This housing hangs under a robot carriage and holds three track rollers round a rail. Three of this hand go on each machine, 300 a year.

Datum: the rail's outer face at mid-height, x outward, y along, z up. The rail is 49.5 high and 29.5 thick, and its seat reaches 2 mm past the rail's back. A groove 19 high and 0.5 deep runs along the middle of its outer face, over the screws, and leaves a land above and below for the side roller. The carriage's milled underside is at z = 117. Its 17.5 mm holes for M16 are at x = −26.5 and 78.5, y = −22 and 50.

The rollers are 62 in diameter and 28 wide. Each has an M24 stud with a 49.5 mm shank and a 28 mm eccentric collar of 1 mm throw. One runs above the rail, one below and one on its outer face. The upper and lower ones take up to 35 kN. Fitters set their play with a hollow socket over the nut and a key through it, and the side play by shifting the housing.

Keep within x = 105, z = −100 and 160 mm along the track.

The rollers must keep their places under as much as 35 kN, so the housing is one block milled from S355, with no weld to distort it.

The leg stands beside the rail at y = 8 to 72.5. It carries the upper and lower studs at z = ±55.8. The other half is cut away below z = −1.5, and the side roller hangs there on an upright stud. Setting the rollers 80 mm apart along the track keeps their studs clear of each other.

Every stud clamps 32 mm of steel in a 28 mm bore. Behind the upper and lower ones the nut room is 56 wide, so the socket fits wherever the eccentric throws the stud. The side roller is locked on the bench, with its collar thrown away from the leg, and needs only 50. So set, it clears the 25 mm corner beside the leg by about 0.4 mm; thrown toward the leg, it would rub there.

A lip 26 thick reaches over the upper roller to the inner pair of M16 screws, so that the screws stand on either side of that roller's middle. The outer face also has a pocket 30 deep, and the underside two M6 threads.

CAD program (build123d, mm):

```python
"""Right roller housing.

x counts from the middle of the track, y from the middle of the housing and z from the floor: the brief's datum lies at (366.5, 0, 235).
"""

from functools import cache
from typing import NamedTuple
from build123d import *

X, Y, Z = Vector(1, 0, 0), Vector(0, 1, 0), Vector(0, 0, 1)
CUT = Mode.SUBTRACT
PITCH = {3: 0.5, 4: 0.7, 5: 0.8, 6: 1, 8: 1.25, 10: 1.5, 12: 1.75, 16: 2, 20: 2.5, 24: 3}
TAP_DRILL = {3: 2.5, 4: 3.3, 5: 4.2, 6: 5, 8: 6.8, 10: 8.5, 12: 10.2, 16: 14, 20: 17.5, 24: 21}
LEAD_IN = 0.5
PLAY = 0.05  # running fits
SKIM = 2  # milled off the rolled and welded faces that carry the arm


class Holes(NamedTuple):
    """Like holes: their mouths, the way out of the metal, and a counterbore if they have one."""
    at: list
    way: Vector
    d: float
    depth: float
    kind: str = "drill"  # drill, ream, tap (blind) or nut (tapped right through)
    head: float = 0
    sink: float = 0


class Seat(NamedTuple):
    """A round cut: a bore of that depth, or a face (depth 0) under the stock that stands above it."""
    at: Vector
    way: Vector
    d: float
    depth: float
    above: float = 0
    cored: float = 0  # the hole that is there before
    fit: bool = False


class Flat(NamedTuple):
    """An oblong cut with round corners, long in the direction along."""
    at: Vector
    way: Vector
    along: Vector
    long: float
    wide: float
    depth: float
    above: float = 0
    corner: float = 11


def plane(at, way, along=None):
    way = Vector(way).normalized()
    along = Vector(along) if along is not None else Y if abs(way.X) > 0.9 else X
    return Plane(at, x_dir=along - way * along.dot(way), z_dir=way)


def place(at, way, along=None):
    return plane(at, way, along).location


def row(count, pitch):
    return [(k - (count - 1) / 2) * pitch for k in range(count)]


def corners(wide, long):
    return [(-wide / 2, -long / 2), (wide / 2, -long / 2), (wide / 2, long / 2), (-wide / 2, long / 2)]


def tapped(at, way, m, depth, through=False):
    return Holes(at, way, m, depth, "nut" if through else "tap")


def block(x0, x1, y0, y1, z0, z1):
    return Solid.make_box(x1 - x0, y1 - y0, z1 - z0, Plane((x0, y0, z0)))


def flat_face(points, on=Plane.XY, corner=0):
    face = Face(Wire.make_polygon([on.from_local_coords(p) for p in points]))
    return face.fillet_2d(corner, face.vertices()) if corner else face


def spun(profile, at=(0, 0, 0), way=Z):
    """The solid of a profile of (radius, height)."""
    return Solid.revolve(flat_face(profile, Plane.XZ), 360, Axis.Z).moved(place(at, way))


def cutter(f):
    """The solids that a feature takes away."""
    if isinstance(f, Seat):
        r, edge = f.d / 2, LEAD_IN * f.fit
        mouth = [(r, -edge), (r + edge, 0)] if edge else []
        return [spun([(0, -f.depth), (r, -f.depth), *mouth, (r + edge, f.above + 1), (0, f.above + 1)], f.at, f.way)]
    if isinstance(f, Flat):
        return [Solid.extrude(flat_face(corners(f.long, f.wide), plane(f.at - f.way * f.depth, f.way, f.along), f.corner), f.way * (f.depth + f.above + 1))]
    steps = [(f.head / 2, 0), (f.head / 2, -f.sink), (f.d / 2, -f.sink)] if f.head else [(f.d / 2, 0)]
    steps.append((f.d / 2, -f.depth))
    if f.kind == "tap":
        steps += [(TAP_DRILL[f.d] / 2, -f.depth), (TAP_DRILL[f.d] / 2, -f.depth - 3 * PITCH[f.d])]
    return [spun([(0, 0), *steps, (0, steps[-1][1])], p, f.way) for p in f.at]


def machine(*features):
    """Cuts faces, seats and holes from the piece that is being built."""
    add([solid for f in features for solid in cutter(f)], mode=CUT)


GAUGE = 550
BEAM_WIDE = 100
BEAM_OUT = (GAUGE + BEAM_WIDE) / 2
RAIL_Z = 235
RAIL_T = 29.5
RAIL_HIGH = 49.5
RAIL_SEAT_T = 12
RAIL_SEAT_LIP = 2
RAIL_IN = BEAM_OUT + RAIL_SEAT_T
RAIL_OUT = RAIL_IN + RAIL_T
CARRIAGE_WIDE = 930
CARRIAGE_Z = 350
ROLLER_D = 62
ROLLER_COLLAR = 28
ROLLER_THROW = 1
ROLLER_GRIP, ROLLER_Y, NUT_ROOM, SETTING_ROOM = 32, 40, 50, 56  # the last takes a hollow socket wherever the collar throws the stud, which a key holds through it
HOUSING_LONG, HOUSING_IN, HOUSING_LOW, HOUSING_STEP, HOUSING_LEG, HOUSING_LIP, HOUSING_LIP_T = 145, RAIL_OUT + RAIL_SEAT_LIP + 1, 148, 233.5, 8, 320, 26  # the step centres the side roller on the rail's lower land
HOUSING_TOP = CARRIAGE_Z + SKIM
HOUSING_OUT = CARRIAGE_WIDE / 2
ROLLER_Z = [RAIL_Z + side * ((RAIL_HIGH + ROLLER_D) / 2 + PLAY) for side in (1, -1)]
SIDE_ROLLER_X = RAIL_OUT + ROLLER_D / 2 + PLAY
DOG_X = 385  # the two M6 threads; on one housing of the other hand they hold the dog that trips the track's limit switches


def housing_screws(hand):
    return [Vector(x, hand * y, HOUSING_TOP) for x in (340, 445) for y in (-22, 50)]


def housing_notch(hand):
    """The room for the side roller, open to the underside and toward -hand * y."""
    return Flat(Vector(HOUSING_OUT, hand * (HOUSING_LEG - 60), HOUSING_STEP - 60), X, Y, 120, 120, HOUSING_OUT - HOUSING_IN, corner=25)


def roller_seats(hand):
    """Where each roller bears on its housing, the way that it points, the way that its collar throws it, and how thick the housing is there."""
    return [*((Vector(HOUSING_IN, hand * ROLLER_Y, z), -X, -Y * hand, HOUSING_OUT - HOUSING_IN) for z in ROLLER_Z),
            (Vector(SIDE_ROLLER_X, -hand * ROLLER_Y, HOUSING_STEP), -Z, -Y * hand, HOUSING_TOP - HOUSING_STEP)]


def housing_bores(hand):
    """The room for each roller's nut, and the bore for its collar. The side roller is locked on the bench, as it lies."""
    rooms = [(SETTING_ROOM, 0), (SETTING_ROOM, 0), (NUT_ROOM, ROLLER_THROW)]
    return [(Seat(at - way * long + throw * off, -way, d, long - ROLLER_GRIP, cored=NUT_ROOM), Seat(at - way * ROLLER_GRIP, -way, ROLLER_COLLAR, ROLLER_GRIP + 1))
            for (at, way, throw, long), (d, off) in zip(roller_seats(hand), rooms)]


def housing_cuts(hand):
    """The other cuts in a roller housing, whose leg lies toward hand * y."""
    return [Flat(Vector(HOUSING_OUT, 0, 286), X, Y, HOUSING_LONG - 9, 58, 30), tapped(housing_screws(hand)[:2], Z, 16, HOUSING_LIP_T + 2), tapped(housing_screws(hand)[2:], Z, 16, 23),
            tapped([Vector(DOG_X, hand * ROLLER_Y + y, HOUSING_LOW) for y in row(2, 40)], -Z, 6, 11)]


@cache
def make_roller_housing(hand):
    with BuildPart() as housing:
        add(block(HOUSING_IN, HOUSING_OUT, -HOUSING_LONG / 2, HOUSING_LONG / 2, HOUSING_LOW, HOUSING_TOP))
        add(block(HOUSING_LIP, HOUSING_IN, -HOUSING_LONG / 2, HOUSING_LONG / 2, HOUSING_TOP - HOUSING_LIP_T, HOUSING_TOP))
        machine(housing_notch(hand), *housing_cuts(hand), *(f for pair in housing_bores(hand) for f in pair))
    return housing.part


result = make_roller_housing(1)
```
